Across the front of a cargo deck, this member ties the two side tubes together, and people will stand on it, so allow 1 kN at its middle. The side tubes are 40 mm square, their centrelines lie 1,110 mm apart, and their front ends are cut at 45 degrees; their outer walls have open tie-down slots, ten in each, 55 mm long and 20 mm high; the top of the frame is level, and a thin sheet from the cargo well is welded onto it along 594 mm in the middle. The deck lives outdoors in rain and mud, and 200 are built a year.

The side tubes' cut ends ask for a partner of the same outside size, so I take square tube of 40 mm and saw both ends at 45 degrees. It measures 1,110 mm on its axis and 1,150 mm along its outer face. The mitres close all four tube ends at the corners, so no caps are needed.

What remains is the wall. With 1 kN in the middle of 1,110 mm and no help from the corners, the bending moment is 278 N m. At a wall of 1.5 mm the section has about 2,750 mm³, which gives 101 MPa, well within S235. A thicker wall would only add mass.

The flat top takes the sheet's weld directly. Rain and mud that enter the side tubes' slots run on through the mitres, which are open inside; without a drain they would lie in this tube and rust it from within. So it has two drain holes of 8 mm in its underside, each 70 mm in from an end of its axis, where the bending moment is only 35 N m.

The model, in build123d:

```python
"""Deck end. The tube lies along z, with its middle at the origin; +x is its long outer face, which looks forward on the deck, and +y is up."""

import math
from build123d import *

HULL_X = 300
HULL_TOP = 545
TUBE, TUBE_WALL, TUBE_R = 40, 1.5, 3
LEDGE_X = HULL_X + TUBE
PLATE_T, PAD_T = 3, 6
DECK_W = 1150
DECK_L = 1500
DECK_Z = 745
WELL_T = 1
EDGE_X = (DECK_W - TUBE) / 2
EDGE_Y = (DECK_L - TUBE) / 2
FLOOR_Z = HULL_TOP
FLOOR_TOP = FLOOR_Z + WELL_T
GANTRY_X = 547  # the plane of rails and gantry posts
RAIL = 20
RAIL_Z = 850
RAIL_END = 675
HATCH_RIB = 20
BUMPER_W, BUMPER_LEAN, BUMPER_Y, BUMPER_Z = 900, 15, -748, 296
BAR = 25
CHEEK_T = 4
POST_WALL = 2
CAP_Z = 865
PIVOT_Z = 905
GANTRY_Z = 1300
BAR_Z = GANTRY_Z - TUBE / 2
FORK_BELOW = 20
STAY, STAY_LEAN, STAY_PIN, STAY_NOSE = 15, 33, (-36, 1138), 10
FOOT = (40, 25, 4)
STAY_RISE = STAY_PIN[1] - RAIL_Z - FOOT[2]
STAY_L = STAY_RISE / math.cos(math.radians(STAY_LEAN)) + STAY_NOSE
LEAN = math.radians(BUMPER_LEAN)
CHEEK_REAR_Y = -505
ARM_Z, STRUT_Z = 444, BUMPER_Z - 3
BARS_BACK = lambda z: BUMPER_Y + BAR / 2 / math.cos(LEAN) + (z - BUMPER_Z) * math.tan(LEAN)
TUBES = {
    "Hull tube": (TUBE, TUBE_WALL, 2 * LEDGE_X, 0, 0),
    "Hatch rib": (HATCH_RIB, 2, 520, 0, 0),
    "Deck side": (TUBE, TUBE_WALL, 2 * EDGE_Y, -45, 45),
    "Deck end": (TUBE, TUBE_WALL, 2 * EDGE_X, -45, 45),
    "Outrigger": (TUBE, TUBE_WALL, EDGE_X - TUBE / 2 - HULL_X, 0, 0),
    "Upright": (TUBE, TUBE_WALL, DECK_Z - TUBE - FLOOR_TOP - PAD_T, 0, 0),
    "Stub": (TUBE, POST_WALL, CAP_Z - PLATE_T - DECK_Z, 0, 0),
    "Front rail": (RAIL, TUBE_WALL, RAIL_END - TUBE / 2, 0, 0),
    "Rear rail": (RAIL, TUBE_WALL, RAIL_END - TUBE / 2, 0, 0),
    "Rail post": (RAIL, TUBE_WALL, RAIL_Z - RAIL - DECK_Z - PLATE_T, 0, 0),
    "Bumper bar": (BAR, TUBE_WALL, BUMPER_W - 2 * CHEEK_T, 0, 0),
    "Bumper arm": (TUBE, TUBE_WALL, CHEEK_REAR_Y - BARS_BACK(ARM_Z), BUMPER_LEAN, 0),
    "Bumper strut": (BAR, TUBE_WALL, CHEEK_REAR_Y - BARS_BACK(STRUT_Z), BUMPER_LEAN, 0),
    "Gantry post": (TUBE, POST_WALL, BAR_Z - PIVOT_Z + FORK_BELOW, 0, 45),
    "Crossbar": (TUBE, TUBE_WALL, 2 * GANTRY_X, -45, 45),
    "Stay": (STAY, TUBE_WALL, STAY_L, STAY_LEAN, 0),
}
TUBES["Rear deck end"], TUBES["Cable post"] = TUBES["Deck end"], TUBES["Gantry post"]
name = "Deck end"
DRAIN_D, DRAIN_IN = 8, 70  # in the underside, so far in from each end of the axis: water from the side tubes' slots runs out here

side, wall, length, start, end = TUBES[name]
with BuildPart() as tube:
    with BuildSketch():
        RectangleRounded(side, side, TUBE_R)
        RectangleRounded(side - 2 * wall, side - 2 * wall, TUBE_R - wall, mode=Mode.SUBTRACT)
    extrude(amount=length / 2 + side, both=True)
    for z, mitre, keep in ((-length / 2, start, Keep.TOP), (length / 2, end, Keep.BOTTOM)):
        split(bisect_by=Plane((0, 0, z), z_dir=(-math.tan(math.radians(mitre)), 0, 1)), keep=keep)
    with BuildSketch(Plane.XZ):  # looks down, toward -y
        with GridLocations(0, length - 2 * DRAIN_IN, 1, 2):
            Circle(DRAIN_D / 2)
    extrude(amount=side, mode=Mode.SUBTRACT)

result = tube.part
```
